A damper piston of sintered steel must not touch its steel cylinder, and oil must not slip past it. This part goes between them.

- Piston: 28 mm diameter, 16 mm long, with a ridge of 29.96 mm diameter from 4 to 12 mm above its lower face
- Cylinder: 32 mm honed bore
- Motion: 166 mm strokes, up to 3 m/s, in oil
- Side force: 1.7 kN
- Pressure from above: up to 116 bar, which must not leak past
- It must stay on the ridge in both directions and within the piston's length
- Low friction from the first movement
- 50,000 a year

Low friction on steel at 3 m/s points to PTFE, here filled with carbon. A ring is cut from PTFE tube and hot-formed on the piston, so it needs no joint that could leak.

The band is 10 mm long and 1 mm thick over the ridge. Its two ends fold in round the ridge down to 28 mm, which locks it both ways. Its land is 31.96 mm, so it has 0.04 mm of play in the bore and slides freely. The side force gives about 6 MPa on it.

The play alone would leak. A lip therefore rises 3 mm from the upper edge, 0.5 mm thick and flared to 32.16 mm when free. Its own spring holds it on the bore, and the oil behind it presses harder as the pressure from above grows. The lip ends level with the piston's top. The lower outer edge is rounded by 1 mm.

CAD program (CadQuery, mm):

```python
"""Piston band. A sleeve hot-formed over the piston's ridge; its lip is drawn free, and the oil's pressure in rebound adds to its spring against the bore.
Heights are from the band's lower edge, which lies 3 mm above the piston's lower face."""

import cadquery as cq

BORE = 32
PISTON_D = 28
PISTON_BAND_H = 10
PISTON_BAND_T = 1
PISTON_PLAY = 0.04
BAND_LIP_H, BAND_LIP_T, BAND_LIP_FLARE = 3, 0.5, 0.1
RIDGE_D = BORE - PISTON_PLAY - 2 * PISTON_BAND_T

root, ridge, t, high = PISTON_D / 2, RIDGE_D / 2, PISTON_BAND_T, PISTON_BAND_H
land, tip = ridge + t, ridge + t + BAND_LIP_FLARE

result = (
    cq.Workplane("XZ")
    .moveTo(root, 0)
    .lineTo(land - t, 0)
    .tangentArcPoint((land, t), relative=False)
    .lineTo(land, high)
    .lineTo(tip, high + BAND_LIP_H)
    .lineTo(tip - BAND_LIP_T, high + BAND_LIP_H)
    .lineTo(land - BAND_LIP_T, high)
    .lineTo(root, high)
    .lineTo(root, high - t)
    .lineTo(ridge, high - t)
    .lineTo(ridge, t)
    .lineTo(root, t)
    .close()
    .revolve(360, (0, 0, 0), (0, 1, 0))
)
```
